This is the front section of a pontoon under a 170 kg spraying boat, and it must add at least 45 litres of closed buoyancy and part floating weed; 80 are needed a year. It hangs from a rail 38.1 mm wide and 76.2 mm high, whose underside is 447.8 mm above the keel line. Measured forward from the joint with the 432 mm round rear section, the rail has a 16.3 mm cross hole at 56 mm and a slot 30.3 mm long at 266 mm, both 44.2 mm above its underside and each taking a sleeve of 15.9 × 100 mm; it ends at 457 mm, where a cross beam of equal height passes over the float as far as 495 mm. Plates lie on the rail and overhang its sides, so the float must stay below the rail's top. The float lives in strong sun, and a welded G1/2 fitting with a 28 mm shank must let it breathe and drain.

A closed, rounded hull at 80 a year suits rotational moulding in black HDPE with a 4.5 mm wall.

Two flanges straddle the rail in a channel 38.6 mm wide, which leaves 0.25 mm a side. The sleeves pass through 16.6 mm tubes whose walls close around them, so no hole opens the air space. Pockets give flat seats 100 mm apart, the sleeve's length.

The flanges end about 345 mm from the joint. Ahead of them the top slopes down and passes at least 1.5 mm under the cross beam.

At the joint the section matches the rear float. Forward it draws in as a cone to a tip of 58 mm radius, over a V bottom that rises to the bow, so weed is pushed aside and under. The outline encloses roughly 62 litres. A shallow groove on each side stiffens the wall. The 28 mm hole for the fitting is in the fore deck, beside the rail and well above the water. Nothing runs out there by itself, so water that gets in is drawn out through the fitting with a thin hose.

The model, in build123d:

```python
"""Nose float. The bow points to -X and starboard is +Y; x = 0 is the joint with the rear float, y = 0 the rail's middle and z = 0 the keel line."""

import functools
import math
from build123d import *

ADD, CUT, COMMON = Mode.ADD, Mode.SUBTRACT, Mode.INTERSECT
GRID = 38.1
TOP = 524
FLOAT_R = 216
FLOAT_Z = 230
FLOAT_WALL = 4.5
FLOAT_EDGE = 11
SEAM = 0.5
KEEL = (20, 44)  # half width at the floor and at the hull
CHANNEL, CHANNEL_Z = GRID / 2 + 0.25, TOP - 2 * GRID
FLANGE_TOP, FLANGE_Y, FLANGE_SLOPE, FLANGE_BLEND = TOP - 3, 42, 54, 200
BOLT_Z, POCKET_Y, POCKET_R, POCKET_FOOT = TOP - 32, 50, 18, 4
SLEEVE_HOLE = 16.6
NOSE_BOLTS = (-266, -56)
NOSE_GROOVES = (-161,)
GROOVE_R, GROOVE_DEPTH, GROOVE_TOP, GROOVE_END = 8, 2.5, TOP - 58, 32  # its lower end in degrees under the widest line
RECESS_Z = CHANNEL_Z + 4
RAMP_SLOPE = 58
RAMP_X = -345
TIP, TIP_R, CONE_TILT, CONE_ANGLE = (-559, 359), 58, 8.5, 31.3
ROCKER_X, ROCKER_Z, ROCKER_R, DEADRISE, STEM_R = 215, 1330, 1400, 39.5, 50
FORE_DECK_X, FORE_DECK_FALL = -375, 0.08
WELD_HOLE = 28
NOSE_VENT = (-420, 52)
NOSE_PLUG = (Vector(*NOSE_VENT, RECESS_Z + 1 + (NOSE_VENT[0] - FORE_DECK_X) * FORE_DECK_FALL), Vector(-FORE_DECK_FALL, 0, 1).normalized())


def polar(r, degrees):
    return (r * math.cos(math.radians(degrees)), r * math.sin(math.radians(degrees)))


def outline(points, plane=Plane.XY):
    """A flat face through corners (u, v) or (u, v, radius)."""
    with BuildSketch() as sketch:
        with BuildLine():
            Polyline(*[p[:2] for p in points], close=True)
        make_face()
        for p in points:
            if len(p) > 2 and p[2]:
                fillet(sketch.vertices().sort_by_distance((p[0], p[1], 0))[0], p[2])
    face = sketch.face()
    return plane * (face if face.normal_at().Z > 0 else -face)


def both_sides(half):
    """The corners of an outline that is symmetric about u = 0, from those of its right half."""
    return [*half, *[(-p[0], *p[1:]) for p in reversed(half) if p[0]]]


def inset(face, by):
    return Face(face.outer_wire().offset_2d(-by)) if by else face


def lathe(profile, axis=Axis.Z, mode=ADD):
    """Revolves corners (radius, place along the axis) in the part that is being built."""
    plane = Plane(axis.position, x_dir=(1, 0, 0) if abs(axis.direction.X) < 0.5 else (0, 1, 0), z_dir=axis.direction)
    revolve(outline(profile, Plane(plane.origin, x_dir=plane.x_dir, z_dir=-plane.y_dir)), axis, mode=mode)


def flange_blend():
    """Where the flange's slope begins to curve, the middle of that curve, and where it meets the hull."""
    normal = Vector(*polar(1, 90 - FLANGE_SLOPE))
    down, top = Vector(*polar(1, -FLANGE_SLOPE)), Vector(FLANGE_Y, FLANGE_TOP)
    from_axis = top + normal * FLANGE_BLEND - Vector(0, FLOAT_Z)
    along = -from_axis.dot(down) - math.sqrt(from_axis.dot(down) ** 2 - from_axis.length ** 2 + (FLOAT_R + FLANGE_BLEND) ** 2)
    start = top + down * along
    centre = start + normal * FLANGE_BLEND
    end = centre + (Vector(0, FLOAT_Z) - centre).normalized() * FLANGE_BLEND
    return start, centre + ((start + end) / 2 - centre).normalized() * FLANGE_BLEND, end


@functools.cache
def float_section():
    start, middle, end = flange_blend()
    keel_top = (KEEL[1], FLOAT_Z - math.sqrt(FLOAT_R ** 2 - KEEL[1] ** 2))
    with BuildSketch() as section:
        with BuildLine():
            Polyline((0, CHANNEL_Z), (CHANNEL, CHANNEL_Z), (CHANNEL, FLANGE_TOP), (FLANGE_Y, FLANGE_TOP), start)
            ThreePointArc(start, middle, end)
            ThreePointArc(end, (FLOAT_R, FLOAT_Z), keel_top)
            Polyline(keel_top, (KEEL[0], 0), (0, 0))
            mirror(about=Plane.YZ)
        make_face()
        fillet([v for v in section.vertices() if v.Y > FLANGE_TOP - 1], FLOAT_EDGE + 1)
        fillet([v for v in section.vertices() if v.Y < keel_top[1] + 1 and abs(v.X) > 1], 20)
        fillet([v for v in section.vertices() if abs(v.Y - CHANNEL_Z) < 0.1 and abs(abs(v.X) - CHANNEL) < 0.1], 2)
    return section.face()


def round_creases(body, r, where=lambda point: True):
    """Rounds the sharp edges of the moulding that is being built."""
    beside = {}
    for face in body.faces():
        for edge in face.edges():
            beside.setdefault(edge, []).append(face)
    fillet([e for e, f in beside.items() if len(f) == 2 and where(e @ 0.5) and f[0].normal_at(e @ 0.5).get_angle(f[1].normal_at(e @ 0.5)) > 2], r)


@functools.cache
def groove(wall):
    """What one stiffening groove takes from the starboard side of a float."""
    start, middle, end = flange_blend()
    out, axis = GROOVE_R - GROOVE_DEPTH, Vector(0, FLOAT_Z)
    normal, up = Vector(*polar(out, 90 - FLANGE_SLOPE)), Vector(*polar(-1, -FLANGE_SLOPE))
    top = start + up * ((GROOVE_TOP - start.Y) / up.Y) + normal
    with BuildPart() as tool:
        with BuildLine() as path:
            hull = ThreePointArc(axis + Vector(*polar(FLOAT_R + out, -GROOVE_END)), axis + Vector(FLOAT_R + out, 0), end + (end - axis).normalized() * out)
            TangentArc(hull @ 1, start + normal, tangent=hull % 1)
            Line(start + normal, top)
        way = path.wire()
        sweep(Face(Wire.make_circle(GROOVE_R + wall, Plane(way @ 0, x_dir=(0, 0, 1), z_dir=way % 0))), way)
        for at, sign in ((0, -1), (1, 1)):
            add(Solid.make_sphere(GROOVE_R + wall, Plane(way @ at, x_dir=(0, 0, 1), z_dir=(way % at) * sign), angle1=0))
    return Plane.YZ * tool.part.solid()


def bolt_tube(x, wall):
    """The room of a bolt's sleeve through the starboard flange. The wall closes round it, so that no bolt enters the air chamber"""
    flare, ends = wall / 4, (CHANNEL + wall, POCKET_Y - wall)
    steps = [(ends[0] - 1, flare + 1), (ends[0] + flare, 0), (ends[1] - flare, 0), (ends[1] + 2, flare + 2)] if wall else [(ends[0] - 1, 0), (ends[1] + 1, 0)]
    sections = [Wire.make_circle(SLEEVE_HOLE / 2 + wall + more, Plane.XZ.shift_origin((x, 0, BOLT_Z)).offset(-y)) for y, more in steps]
    return Solid.make_loft(sections, ruled=True)


def float_details(body, bolts, grooves, wall):
    """Cuts the bolt pockets, their tubes and the grooves into the float that is being built."""
    pockets = []
    for x in bolts:
        shape = outline(both_sides([(POCKET_R - 2, BOLT_Z - POCKET_R, POCKET_R - 2), (POCKET_R + 10, TOP + 20)]))
        tool = Solid.extrude(Plane.XZ.shift_origin((x, 0, 0)).offset(wall - POCKET_Y) * inset(shape, -wall), (0, 80, 0))
        tool = tool.fillet(POCKET_FOOT + wall, [e for e in tool.faces().sort_by(Axis.Y)[0].edges() if e.center().Z < TOP + 15])
        pockets += [tool, tool.mirror(Plane.XZ)]
    add(pockets, mode=CUT)
    round_creases(body, FLOAT_EDGE - 3 - wall, lambda p: min(abs(p.X - x) for x in bolts) < 3 * POCKET_R)
    add([Pos(x, 0, 0) * tool for x in grooves for tool in (groove(wall), groove(wall).mirror(Plane.XZ))], mode=CUT)
    tubes = [bolt_tube(x, wall) for x in bolts]
    add([*tubes, *[tube.mirror(Plane.XZ) for tube in tubes]], mode=CUT)


@functools.cache
def nose_float_body(wall=0):
    """The float's section, drawn to a point by a tilted cone with a round tip, over a V bottom with rocker."""
    tip_r, lean = TIP_R - wall, math.radians(CONE_ANGLE)
    touch = (-tip_r * math.sin(lean), tip_r * math.cos(lean))
    with BuildPart() as cone:
        with BuildSketch():
            with BuildLine():
                RadiusArc((-tip_r, 0), touch, tip_r)
                Polyline(touch, (800, touch[1] + (800 - touch[0]) * math.tan(lean)), (800, 0), (-tip_r, 0))
            make_face()
        revolve(axis=Axis.X)
    reach, keel_r = 1.5 * FLOAT_R, ROCKER_R - wall / math.cos(math.radians(DEADRISE))
    with BuildPart() as bottom:
        edge_r = keel_r - reach * math.tan(math.radians(DEADRISE))
        lathe([(0, -reach), (edge_r, -reach), (keel_r, 0, STEM_R - wall), (edge_r, reach), (0, reach)], Axis.Y)
    run = (TOP + 20 - RECESS_Z) / math.tan(math.radians(RAMP_SLOPE))
    deck = outline([(RAMP_X, RECESS_Z, 40), (RAMP_X + run, TOP + 20), (-700, TOP + 20), (-700, RECESS_Z)])
    drop = outline([(FORE_DECK_X, RECESS_Z + 1), (FORE_DECK_X - 300, RECESS_Z + 1 - 300 * FORE_DECK_FALL), (FORE_DECK_X - 300, TOP + 30), (FORE_DECK_X, TOP + 30)])
    with BuildPart() as body:
        extrude(Plane.YZ.offset(-SEAM - wall) * inset(float_section(), wall), 650, dir=(-1, 0, 0))
        fillet(body.faces().sort_by(Axis.X)[-1].edges(), FLOAT_EDGE - wall)
        extrude(Plane.XZ * inset(deck, -wall), FLOAT_R, both=True, mode=CUT)
        round_creases(body, FLOAT_EDGE - wall, lambda p: p.X > -640)
        float_details(body, NOSE_BOLTS, NOSE_GROOVES, wall)
        extrude(Plane.XZ * inset(drop, -wall), FLOAT_R, both=True, mode=CUT)
        add(Pos(TIP[0], 0, TIP[1]) * Rot(0, CONE_TILT, 0) * Rot(90, 0, 0) * cone.part, mode=COMMON)
        add(Pos(ROCKER_X, 0, ROCKER_Z) * bottom.part, mode=COMMON)
    return body.part


def weld_holes(places):
    """Drills the moulding that is being built for its spin-weld bosses."""
    add([Solid.make_cylinder(WELD_HOLE / 2, 10, Plane(mouth + out, z_dir=-out)) for mouth, out in places], mode=CUT, clean=False)


with BuildPart() as part:
    add(nose_float_body())
    add(nose_float_body(FLOAT_WALL), mode=CUT, clean=False)
    weld_holes([NOSE_PLUG])

result = part.part
```
